This wheel guides the front bend of a toy tank's rubber track and runs free, without lubrication, at up to 370 rpm. Datum: its axis and the track's middle plane, z outward, in mm.

- Axle: 3 across, steel. The chassis boss ends at z = -1.8, and the axle's head, 5.5 across, begins at z = 6.2.
- Track: a smooth band 10.4 wide and 1.5 thick, whose inner face should run at radius 19. Its 24 cleats, 15 wide and 10.34 apart, are 6.8 long. Outside the band their ends hang down to radius 18.4, where they have tapered to 4 long. The track must not walk off sideways.
- Wheel face: it rests on the wheel at z = 7.5, out to radius 17.4. Three legs, at 30, 150 and 270 degrees, are 3.6 wide, span radii 14.3 to 15.7, and hook inward behind a surface at z = 0.

A child may push with 70 N across the wheel. Quantity: 200,000 a year.

Acetal slides dry on steel, so the wheel needs no bush. The bore is 3.15 mm across and 7.5 long, and 70 N makes 3 MPa on average over it.

The band runs on a drum of 19 mm radius, 10.2 wide. The rims beside it step down to 18.3, and the cleats' hanging ends run there, so the drum's flanks keep the track in line. Each rim has 12 teeth, which stand between the cleats' ends. At radius 19.75, the middle of the band, they are 2π × 19.75 / 12 = 10.34 mm apart, the same as the cleats.

A 1.5 mm web with six ribs joins rim and hub. Its inner face lies at z = 0, where the wheel face's hooks catch. Three windows, 3.9 mm wide, let the legs through and set the face's angle. Slides form the toothed outside.

CAD program (CadQuery, mm):

```python
"""Idler wheel."""

import cadquery as cq

WALL = 1.5
TRACK_WIDTH = 15
BAND_WIDTH = 10.4
WHEEL_R = 18.3
DRUM_R = 19
WHEEL_TEETH = 12
TOOTH = [(17.8, 2.7), (18.5, 2.1), (19.6, 1.25), (21.2, 0.5)]  # radius, half thickness
TOOTH_WIDTH = 2
WHEEL_HUB_D, WHEEL_HUB_FROM, WHEEL_HUB_TO = 6.4, -1.5, 6
SHAFT_D = 3
SPOKES = 6
LEG_R, LEG_THICK, LEG_WIDTH, BARB = 14.3, 1.4, 3.6, 0.5  # the wheel face's three snap legs


def flipped(points):
    return [(x, -y) for x, y in points]


def whole(half):
    """An outline from its +y half."""
    return half + [p for p in flipped(half[::-1]) if p[1]]


bore = SHAFT_D + 0.15

half, drum, inside = TRACK_WIDTH / 2, BAND_WIDTH / 2 - 0.1, WHEEL_R - 1.4
profile = [
    (bore / 2 + 0.3, WHEEL_HUB_FROM), (WHEEL_HUB_D / 2, WHEEL_HUB_FROM), (WHEEL_HUB_D / 2, 0), (inside - 0.15, 0), (inside, -half),
    (WHEEL_R, -half), (WHEEL_R, -drum), (DRUM_R, 0.3 - drum), (DRUM_R, drum - 0.3), (WHEEL_R, drum), (WHEEL_R, half), (inside, half), (inside - 0.15, WALL),
    (8.6, WALL), (8.5, 4), (7.4, 4), (7.3, WALL), (WHEEL_HUB_D / 2, WALL), (WHEEL_HUB_D / 2 - 0.1, WHEEL_HUB_TO), (bore / 2, WHEEL_HUB_TO), (bore / 2, WHEEL_HUB_FROM + 0.3),
]
wheel = cq.Workplane("XZ").polyline(profile).close().revolve(360, (0, 0, 0), (0, 1, 0))

for z in (-half, half - TOOTH_WIDTH):
    tooth = cq.Workplane("XY", origin=(0, 0, z)).polyline(whole(TOOTH)).close().extrude(TOOTH_WIDTH)
    for k in range(WHEEL_TEETH):
        wheel = wheel.union(tooth.rotate((0, 0, 0), (0, 0, 1), (180 + 360 * k) / WHEEL_TEETH))

spokes = (
    cq.Workplane("XY", origin=(0, 0, 1))
    .polarArray((8 + 17.2) / 2, 0, 360, SPOKES)
    .rect(17.2 - 8, 1.1)
    .extrude(2.5)
)

slot_from, slot_to = LEG_R - 0.05, LEG_R + LEG_THICK + BARB + 0.2
slots = (  # for the wheel face's legs
    cq.Workplane("XY", origin=(0, 0, -1))
    .polarArray((slot_from + slot_to) / 2, 30, 360, 3)
    .rect(slot_to - slot_from, LEG_WIDTH + 0.3)
    .extrude(3)
)

result = wheel.union(spokes).cut(slots)
```
